Between shoulder and elbow, a toy robot's right arm is a shell in two halves. Yours is the half toward the body.

Datum: the shoulder axis on the halves' seam. z is up, w runs from the seam toward the body.

At the top, the arm swivels in a 9.8 mm hole through the shoulder's floor, which lies between z = -13.5 and -11.9. An O-ring of 9.5 bore and 1 mm cord lies on that floor and must be squeezed to 0.8 to brake it.

At the bottom, the elbow axis is at z = -30.5. The forearm's tongue is 12.7 across and 5.2 thick, centred on the seam. Beside it the forearm leaves a circle of 13.8 free. The other half's 4.6 boss passes through the tongue, ends at w = 2.2, and takes a 2.3 x 8 screw with a 4.4 x 1.9 head. That half also has a 2.15 hole at z = -18.5.

The elbow must hold 8 mN m at any angle. Quantity: 100,000 a year.

Two joints need friction, and both get it from this shell. It is moulded in ABS in a plain two-plate mould, with the seam as parting plane.

For the swivel, a neck of 9.6 mm carries a flange of 12.8. The flange's underside is at z = -11.1, 0.8 above the shoulder's floor, so closing the shoulder squeezes the O-ring.

For the elbow, a cheek 13.2 mm across lies on the tongue at w = 2.6. The other half's boss ends 0.4 mm short of it, so the screw pulls the cheek onto the tongue and not onto the boss. With a friction of 0.3 on two faces at a radius of about 5.5 mm, 8 mN m needs only 2.5 N of clamping.

The cheek is 3.9 mm thick. The screw's seat at w = 3.9 leaves 1.3 mm under the head and sinks the head fully. A 2 mm pin at z = -18.5 aligns the halves, and the neck is hollow with a 1.6 mm wall.

CAD program (build123d, mm):

```python
"""Right upper arm inner."""

import math
from functools import cache
from build123d import *

WALL = 1.6
DRAFT, SKIN_DRAFT, SEAT_DRAFT = 1, 2.2, 0.6
RING_GAP = 0.8
PILOT_D = 1.9
CLEAR_D = 2.6
BOSS_D = 4.6
WELL_D = 4.8
SCREW_SEAT = 1.5
DOWEL_D, DOWEL_LONG, SOCKET_D = 2, 2.6, 4.2
UPPER_ARM = 30.5
POD_FLOOR = -13.5
SWIVEL_R, SWIVEL_FLANGE_R, SWIVEL_FLANGE_Z = 4.8, 6.4, (POD_FLOOR + WALL + RING_GAP, -9.7)
CUP_ARM = [(8.5, -24.8, 2), (9.4, -15.4), (10.2, -15.4), (10.2, POD_FLOOR)]
RINGED_ARM = [(7.9, -24.2, 1.7), (7.9, -21.9, 0.5), (7.1, -21.3), (8, -20.7, 0.5), (8, -17.3, 1), (6.9, -16.5), (6.9, POD_FLOOR)]
ELBOW_D, FORK_HALF, TONGUE_HALF, ELBOW_SEAT = 13.2, 6.5, 2.6, 3.9
WING_R, WING_HALF, WING_ANGLES, ARM_DOWEL = 4.6, 28, (135, 315), (0, -18.5)
X, Y, Z = Vector(1, 0, 0), Vector(0, 1, 0), Vector(0, 0, 1)
LEFT, RIGHT = (Y, Z, X), (Y, Z, -X)
CUT = Mode.SUBTRACT


def tan(angle):
    return math.tan(math.radians(angle))


def polar(r, angle, centre=(0, 0)):
    return centre[0] + r * math.cos(math.radians(angle)), centre[1] + r * math.sin(math.radians(angle))


def spot(side, u, v, w=0):
    return side[0] * u + side[1] * v + side[2] * w


def rect(u0, u1, v0, v1):
    return [(u0, v0), (u1, v0), (u1, v1), (u0, v1)]


def outline(side, points, w=0, r=0, inset=0):
    """A polygon at height w, moved in by inset; its corners have the radius r, or their own third number."""
    flat = [Vector(*p[:2]) for p in points]
    sense = math.copysign(1, sum(a.cross(b).Z for a, b in zip(flat, flat[1:] + flat[:1])))
    bends = []
    for k, p in enumerate(flat):
        a, b = (p - flat[k - 1]).normalized(), (flat[(k + 1) % len(flat)] - p).normalized()
        p += Z.cross(a + b) * (sense * inset / (1 + a.dot(b)))
        radius, turn = points[k][2] if len(points[k]) > 2 else r, math.acos(max(-1, min(1, a.dot(b))))
        if radius:
            radius = max(radius - inset * math.copysign(1, sense * a.cross(b).Z), 0.15)
            leg = radius * math.tan(turn / 2)
            bend = [p - a * leg, p + (b - a).normalized() * (radius / math.cos(turn / 2) - radius), p + b * leg]
        bends.append([spot(side, q.X, q.Y, w) for q in (bend if radius else [p])])
    edges = []
    for here, following in zip(bends, bends[1:] + bends[:1]):
        edges += [Edge.make_three_point_arc(*here)] if len(here) > 1 else []
        edges.append(Edge.make_line(here[-1], following[0]))
    face = Face(Wire(edges))
    return face if face.normal_at().dot(side[2]) > 0 else -face


def sector(side, at, r, start, end, w=0):
    centre, first, middle, last = (spot(side, *polar(radius, angle, at), w) for radius, angle in ((0, 0), (r, start), (r, (start + end) / 2), (r, end)))
    return Face(Wire([Edge.make_line(centre, first), Edge.make_three_point_arc(first, middle, last), Edge.make_line(last, centre)]))


def slab(side, points, w0, w1, r=0, draft=DRAFT, edge=0):
    """An outline drawn from w0 to w1, where it is smaller by the draft and has its edge broken."""
    lean, way = abs(w1 - w0) * tan(draft), math.copysign(1, w1 - w0)
    levels = [(w0, 0), (w1 - way * edge, lean), (w1 - way * edge * 0.3, lean + edge * 0.3), (w1, lean + edge)] if edge else [(w0, 0), (w1, lean)]
    return Solid.make_loft([outline(side, points, w, r, inset).outer_wire() for w, inset in levels], ruled=True)


def turned(side, at, profile):
    """A profile of (radius, w) revolved about the pull."""
    section = outline((side[0], side[2], side[1]), [(at[0] + p[0], *p[1:]) for p in profile], at[1])
    return Solid.revolve(section, 360, Axis(spot(side, *at), side[2]))


def peg(side, at, d, w0, w1, draft=DRAFT, edge=0):
    """A pin, boss or hole of diameter d at w0, drafted toward w1."""
    return turned(side, at, [(0, w0), (d / 2, w0), (d / 2 - abs(w1 - w0) * tan(draft), w1, edge), (0, w1)])


def barrel(side, profile, u=0, angle=180):
    """The half on this side of a profile of (radius, v), listed from low to high, revolved about a line in the parting plane. Its ledges are coned for draft."""
    points = [(0, profile[0][1]), *profile, (0, profile[-1][1])]
    coned = [list(p) for p in points]
    for k, (a, b) in enumerate(zip(points, points[1:])):
        if a[1] == b[1]:
            coned[k + (b[0] > a[0])][1] += (b[0] - a[0]) * tan(SKIN_DRAFT)
    section = outline(side, [(u + p[0], *p[1:]) for p in coned])
    return Solid.revolve(section, angle, Axis(spot(side, u, 0), side[0].cross(side[2])))


def screw_wells(side, spots, seat=SCREW_SEAT):
    add([peg(side, at, WELL_D, seat, 30, -SEAT_DRAFT) for at in spots], mode=CUT)


def bosses(side, spots, deep, tip=0, d=BOSS_D, hole=PILOT_D, draft=SEAT_DRAFT):
    add([peg(side, at, d, tip or -1, 30, -SEAT_DRAFT) for at in spots], mode=CUT)
    add([peg(side, at, hole, max(tip - 0.5, 0), deep, draft) for at in spots])


def dowels(side, spots, d=DOWEL_D):
    add([peg(side, at, d, 0, -DOWEL_LONG, 0, 0.4) for at in spots])


def dowel_posts(side, spots):
    add([peg(side, at, DOWEL_D + 0.8, -1, 30, -SEAT_DRAFT) for at in spots], mode=CUT)


def dowel_sockets(side, spots, deep):
    bosses(side, spots, deep, d=SOCKET_D, hole=DOWEL_D + 0.15)


def elbow_boss(side):
    """The boss on which the tongue turns, with the two wings that stop it."""
    elbow, root, tip = (0, -UPPER_ARM), TONGUE_HALF + 0.2, 0.4 - TONGUE_HALF
    wings = [sector(side, elbow, WING_R, a - WING_HALF, a + WING_HALF, root) for a in WING_ANGLES]
    wings = [face if face.normal_at().dot(side[2]) < 0 else -face for face in wings]
    return peg(side, elbow, BOSS_D, root, tip, SEAT_DRAFT, 0.3) + [Solid.extrude_taper(face, side[2] * (tip + 0.4 - root), SEAT_DRAFT) for face in wings]


@cache
def upper_arm_skin(arm, side):
    inner, elbow = (side is RIGHT) == (arm == "left"), (0, -UPPER_ARM)
    body, (flange_low, flange_high) = CUP_ARM if arm == "left" else RINGED_ARM, SWIVEL_FLANGE_Z
    with BuildPart() as skin:
        add(barrel(side, [*body, (SWIVEL_R, body[-1][1]), (SWIVEL_R, flange_low), (SWIVEL_FLANGE_R, flange_low), (SWIVEL_FLANGE_R, flange_high)]))
        add([peg(side, elbow, ELBOW_D, 0, FORK_HALF, edge=0.7), slab(side, rect(-4.2, 4.2, 2 - UPPER_ARM, 7.5 - UPPER_ARM), 0, FORK_HALF - 0.6, 0.5)])
        add(turned(side, elbow, [(4.1, FORK_HALF), (4.3, FORK_HALF - 0.5), (4.8, FORK_HALF - 0.5), (5, FORK_HALF)]), mode=CUT)  # ring on the cheek
        if inner:
            screw_wells(side, [elbow], ELBOW_SEAT)
            dowels(side, [ARM_DOWEL])
        else:
            add(elbow_boss(side))
    return skin.part


@cache
def upper_arm_room(arm, side):
    inner, elbow = (side is RIGHT) == (arm == "left"), (0, -UPPER_ARM)
    bore = 7.4 if arm == "left" else 5.5
    with BuildPart() as room:
        add(peg(side, elbow, ELBOW_D + 0.3, 0, TONGUE_HALF, 0))  # the fork's gap
        add(barrel(side, [(bore - 0.4, -22.3), (bore, -15.6), (SWIVEL_R - WALL, -15.6), (SWIVEL_R - WALL, -9)]))
        if inner:
            add(peg(side, elbow, CLEAR_D, 1, 5, 0))
            dowel_posts(side, [ARM_DOWEL])
        else:
            add(elbow_boss(side), mode=CUT)
            add(peg(side, elbow, PILOT_D, -3, FORK_HALF - 1.4, SEAT_DRAFT))
            dowel_sockets(side, [ARM_DOWEL], 5)
    return room.part


skin = upper_arm_skin("right", LEFT)
room = upper_arm_room("right", LEFT)

with BuildPart() as part:
    add(skin)
    add(room, mode=CUT)

result = part.part
```
